- Fixes the end of an extinguisher hose to a sliding rail and holds a heat sensor parallel to the nozzle.
- Datum: the rail's front end, and the hose's axis above it. Left and right are as seen from the nozzle's tip.
- Rail: 7 mm wide and 4.8 mm high, its seat 16 mm under the axis, with M2 screw holes 4 and 19 mm behind the datum. Its carriage must not run off the front.
- Hose: 15 mm outside, 9 mm bore, hollow up to 8 mm behind the datum, where the nozzle's stiff barb begins. It must go in and out by hand, sideways.
- Nozzle: 21 mm in diameter, ending 41 mm ahead.
- Sensor: 16 × 9 × 21 mm with an 8.6 mm lens in front, 9 mm long with a 5 mm opening, one M2 thread on top, 9 mm from the back, a 3 mm lead on the left near the back, and a view 60 degrees wide and 16 degrees high.
- Indoor use, powder dust; 5 a year.

The hose must snap in without tools, so the clip is a C open to the right. Its bore is 14.6 mm for a light grip, and its mouth 12.4 mm, so the hollow hose flattens as it passes. Over the barb it cannot flatten, so the lips stop 2 mm before it and the mouth there is as wide as the bore. I estimate 30 N to push the hose in, to be tested.

The sensor sits in a pocket with its axis 19 mm above the hose, under the clip's top at 27 mm. Its lens ends 38 mm behind the nozzle's tip. From the middle of the lens, the lower edge of the view passes there at 19 - 38 × tan 8° = 13.7 mm. From the lower edge of the 5 mm opening it passes at 13.7 - 2.5 = 11.2 mm, which clears the nozzle's 10.5 mm radius by 0.7 mm. With the axis at 17 mm it would pass at 9.2 mm, and the nozzle would reach 1.3 mm into the view. The lens ends flush with the clip's front, which keeps the clip itself out of view, and a 2.6 mm slot pinches the lead.

Two M2 inserts in the foot take the rail's screws, and a lip in front of the rail stops the carriage. Printed in nylon powder, the pockets need no supports. The C is at least 6.7 mm thick behind the bore, so the lips hardly flex and the hose must do the yielding.

The model, in OpenSCAD:

```openscad
// Sensor clip. Stands on the rail's front end, grips the hose, which runs along z, and holds the thermopile array parallel to the nozzle.
// The hose's axis is x = y = 0, and z = 0 lies 67 mm behind the rail's front end; z points to the nozzle's tip, y up and x to the right as seen from that tip.

$fn = 96;
eps = 0.01;

CLEAR_2 = 2.4;  // clearance hole
EDGE = 0.5;  // lead-in chamfers
HOSE_D = 15;
HOSE_END = 71;
BARB_FROM = HOSE_END - 12;  // the nozzle's barb, inside the hose
RAIL_L = 143;
RAIL_W = 7;
RAIL_H = 4.8;
RAIL_PITCH = 15;
RAIL_HOLES = 10;
RAIL_DOWN = 16;  // its seat under the hose's axis
RAIL_FRONT = 67;  // its front end
CLIP_FROM = 39;
CLIP_TO = 70;
CLIP_W = 34;
CLIP_UP = 27;
CLIP_BORE = HOSE_D - 0.4;  // the hose is pressed in from the right
CLIP_MOUTH = 12.4;
CLIP_FOOT = 12;
CLIP_LIPS_TO = BARB_FROM - 2;  // the lips end short of the barb, where the hose cannot flatten
// the thermopile array in the clip, which sees over the nozzle even from the lower edge of its opening
SPOT_UP = 19;
SPOT_W = 16;
SPOT_H = 9;
SPOT_L = 21;
SPOT_LENS = 8.6;
SIDES = [-1, 1];
UPWARD = [-90, 0, 0];  // turns z to y
DOWNWARD = [90, 0, 0];  // turns z to -y

module slab(x0, x1, y0, y1, z0, z1) {
    translate([min(x0, x1), min(y0, y1), min(z0, z1)])
        cube([abs(x1 - x0), abs(y1 - y0), abs(z1 - z0)]);
}

// A hole from its mouth along z, with a lead-in.
module bore(d, depth, lead = 0) {
    translate([0, 0, -eps]) {
        cylinder(d = d, h = depth + eps);
        if (lead > 0)
            cylinder(r1 = d / 2 + lead + eps, r2 = d / 2, h = lead + eps);
    }
}

RAIL_MID = RAIL_FRONT - RAIL_L / 2;
// the clip takes the last two
RAIL_HOLE_ATS = [for (k = [RAIL_HOLES - 2 : RAIL_HOLES - 1]) RAIL_MID + (k - (RAIL_HOLES - 1) / 2) * RAIL_PITCH];
SPOT_SCREW_AT = CLIP_FROM + 10;

half = CLIP_W / 2;
foot = CLIP_FOOT / 2;
mouth = CLIP_MOUTH / 2;

module body() {
    intersection() {
        translate([0, CLIP_UP, 0])
            rotate(DOWNWARD)
                linear_extrude(CLIP_UP + RAIL_DOWN)
                    polygon([
                        [-half, CLIP_FROM], [half, CLIP_FROM], [half, CLIP_TO - 9],
                        [half - 6, CLIP_TO], [6 - half, CLIP_TO], [-half, CLIP_TO - 9]
                    ]);
        translate([0, 0, CLIP_FROM])
            linear_extrude(CLIP_TO - CLIP_FROM)
                polygon([
                    [-half, CLIP_UP], [-half, 0], [-foot, -RAIL_DOWN], [foot, -RAIL_DOWN],
                    [foot + 2, -mouth - 2], [foot, -mouth], [0, -mouth], [0, mouth],
                    [foot, mouth], [half, mouth + 3], [half, CLIP_UP]
                ]);
    }
    // the carriage's front stop
    slab(-RAIL_W / 2 - 1, RAIL_W / 2 + 1, -RAIL_DOWN - RAIL_H - 1, -RAIL_DOWN + eps, RAIL_FRONT + 0.2, CLIP_TO);
    for (s = SIDES)
        slab(s * half, s * (half - 3), CLIP_UP - 10, CLIP_UP, CLIP_FROM - 1, CLIP_FROM + eps);
}

difference() {
    body();

    translate([0, 0, CLIP_FROM])
        bore(CLIP_BORE, CLIP_TO - CLIP_FROM + eps, EDGE);
    slab(0, half + eps, -CLIP_BORE / 2, CLIP_BORE / 2, CLIP_LIPS_TO, CLIP_TO + eps);

    slab(-SPOT_W / 2 - 0.2, SPOT_W / 2 + 0.2, SPOT_UP - SPOT_H / 2 - 0.2, SPOT_UP + SPOT_H / 2,
         CLIP_FROM - eps, CLIP_FROM + SPOT_L + 1);
    translate([0, SPOT_UP, CLIP_FROM])
        bore(SPOT_LENS + 0.6, CLIP_TO - CLIP_FROM + eps);

    // an arch that cuts the front edge back above the lens
    translate([0, SPOT_UP, CLIP_TO + 2])
        rotate(UPWARD)
            cylinder(d = 17, h = CLIP_UP);

    translate([0, CLIP_UP, SPOT_SCREW_AT])
        rotate(DOWNWARD) {
            bore(CLEAR_2, 5);
            bore(7, 1.7);
        }

    // finger dimple
    translate([9.5, CLIP_UP, CLIP_FROM + 20])
        rotate(DOWNWARD)
            bore(5, 2);

    // grips the 3 mm lead on its way out
    slab(-half - eps, 0, SPOT_UP - 1.3, SPOT_UP + 1.3, CLIP_FROM - 1 - eps, CLIP_FROM + 6);

    for (z = RAIL_HOLE_ATS)
        translate([0, -RAIL_DOWN, z])
            rotate(UPWARD)
                bore(3, 6, 0.3);
}
```
